Our toy drone stands on four of these, one under each arm. A hard landing can put 6 N on a single one, and it will also be knocked sideways.

Measure from the arm's flat underside, z = 0, which is about 8 mm wide, with x outward along the arm from the centre of a 4.05 mm locating hole, 4.5 mm deep. A 1.35 mm screw hole lies at x = −7.5, for a 1.7 × 5 screw from below with a 3.2 mm head. The floor is at z = −26. Set the foot somewhat outboard of the hole for a wider stance, but keep inside x = 15, clear of a lamp at x = 20.5.

It gets lost and broken, so it is sold as a spare and fitted at home. 800,000 a year, all alike.

A peg and one screw fix it: the 4 mm peg takes side knocks, and the screw stops it turning or dropping out. The 1.4 mm flange between them reaches x = 4.2. With the foot at x = 7.5, a 6 N landing tips the leg about the flange's edge with 6 × 3.3 = 20 N mm. Over 11.7 mm to the screw that is a pull of only 1.7 N.

PP gives under a knock instead of cracking. The leg is an I-section: two 1.25 mm ribs joined by a 0.9 mm web, which saves weight and cools evenly in the mould. It tapers from 6.4 mm deep at the arm to 3.4 at the rounded toe, and narrows the other way too, as the bending moment falls. A slight bow lets it flex.

The shape parts through the web, so it is moulded lying on its side. Only the screw's hole then needs a slide. With straight faces, the ribs and the flange would scrape along the steel for up to 3 mm as the mould opens. So their faces have 0.5° of draft and thin toward their edges by 0.03 mm a face, which leaves the ribs 1.2 mm thick there. The flange thus meets the arm on a slight ridge, but even if it rocks on that, the foot moves by only 0.2 mm.

CAD program (FreeCAD, mm):

```python
"""Leg. A curved leg of two tapered ribs and a web, with a peg and a screw flange, lying in the plane y = 0. Here x = 0 is 54 outboard of the peg's centre, and z = 0 is 6 above the arm's underside."""

import math
import FreeCAD as App
import Part
from FreeCAD import Vector

SEAM = 32  # height of z = 0 above the floor
WALL = 0.9
KEEL_Z = -6
CLEAR = 1.9
LEG_PEG_X = -54
LEG_SCREW_X = -61.5
LEG_FOOT_X = -46.5
LEG_PEG_D = 4
LEG_PEG_L = 4
LEG_W, LEG_TOE_W, LEG_DEPTH, LEG_TOE_R, LEG_RIB, LEG_FLANGE = 6, 2.6, 6.4, 1.7, 1.25, 1.4
LEG_DRAFT = 0.5  # of ribs and flange, from the parting plane y = 0 outward


def tan(degrees):
    return math.tan(math.radians(degrees))


top, toe = KEEL_Z - LEG_FLANGE / 2, Vector(LEG_FOOT_X, 0, LEG_TOE_R - SEAM)


def side_view(y, inset=0.0):
    """The leg's outline at y, drawn in by the draft; or with an inset the pocket's, which the draft widens."""
    thin = abs(y) * tan(LEG_DRAFT) * (-1 if inset else 1)
    dx = (LEG_TOE_R - thin) * math.cos(math.radians(30))
    dz = (LEG_TOE_R - thin) * math.sin(math.radians(30))
    roots = [Vector(LEG_PEG_X + side * (LEG_DEPTH / 2 - thin), y, top - thin) for side in (-1, 1)]
    ends = [toe + Vector(side * dx, y, side * dz) for side in (-1, 1)]
    middles = [(root + end) * 0.5 - Vector(1.6, 0, 0) for root, end in zip(roots, ends)]
    outline = Part.Wire([
        Part.Arc(roots[0], middles[0], ends[0]).toShape(),
        Part.Arc(ends[0], Vector(LEG_FOOT_X, y, thin - SEAM), ends[1]).toShape(),
        Part.Arc(ends[1], middles[1], roots[1]).toShape(),
        Part.LineSegment(roots[1], roots[0]).toShape(),
    ])
    return outline.makeOffset2D(-inset) if inset else outline


def flange_view(y):
    """The flange's outline at y, drawn in by the draft."""
    thin = abs(y) * tan(LEG_DRAFT)
    x0, x1 = LEG_SCREW_X - 2.4 + thin, LEG_PEG_X + 4.2 - thin
    z0, z1 = KEEL_Z - LEG_FLANGE + thin, KEEL_Z - thin
    return Part.makePolygon([Vector(x0, y, z0), Vector(x1, y, z0), Vector(x1, y, z1), Vector(x0, y, z1), Vector(x0, y, z0)])


body = Part.makeLoft([side_view(y) for y in (0.1 - LEG_W / 2, 0, LEG_W / 2 - 0.1)], True, True)
pockets = [Part.makeLoft([side_view(way * y, LEG_RIB) for y in (WALL / 2, LEG_W / 2)], True, True) for way in (1, -1)]

flange = Part.makeLoft([flange_view(y) for y in (-LEG_W / 2, 0, LEG_W / 2)], True, True)
flange = flange.makeFillet(0.9, [e for e in flange.Edges if abs(e.CenterOfMass.y) > 1 and e.BoundBox.ZLength > 0.9])

# the leg narrows toward the toe
slope = (LEG_W - LEG_TOE_W) / 2 / (SEAM + top - 4)
x = LEG_PEG_X - LEG_DEPTH
low, high = LEG_TOE_W / 2 - slope, LEG_TOE_W / 2 + SEAM * slope  # half widths at z = -SEAM - 1 and z = 0
front = Part.makePolygon([
    Vector(x, -low, -SEAM - 1),
    Vector(x, low, -SEAM - 1),
    Vector(x, high, 0),
    Vector(x, -high, 0),
    Vector(x, -low, -SEAM - 1),
])
taper = Part.Face(front).extrude(Vector(20, 0, 0))

# rooted inside the flange, whose top slopes
peg = Part.makeCylinder(LEG_PEG_D / 2, KEEL_Z + LEG_PEG_L - top, Vector(LEG_PEG_X, 0, top))
peg = peg.makeChamfer(0.4, [e for e in peg.Edges if e.CenterOfMass.z > KEEL_Z + LEG_PEG_L - 0.1])

screw_hole = Part.makeCylinder(CLEAR / 2, LEG_FLANGE + 2, Vector(LEG_SCREW_X, 0, KEEL_Z - LEG_FLANGE - 1))

leg = body
for pocket in pockets:
    leg = leg.cut(pocket)
leg = leg.common(taper)
leg = leg.fuse(flange).removeSplitter()
leg = leg.fuse(peg).removeSplitter()
leg = leg.cut(screw_hole)

result = leg
Part.show(result)
```
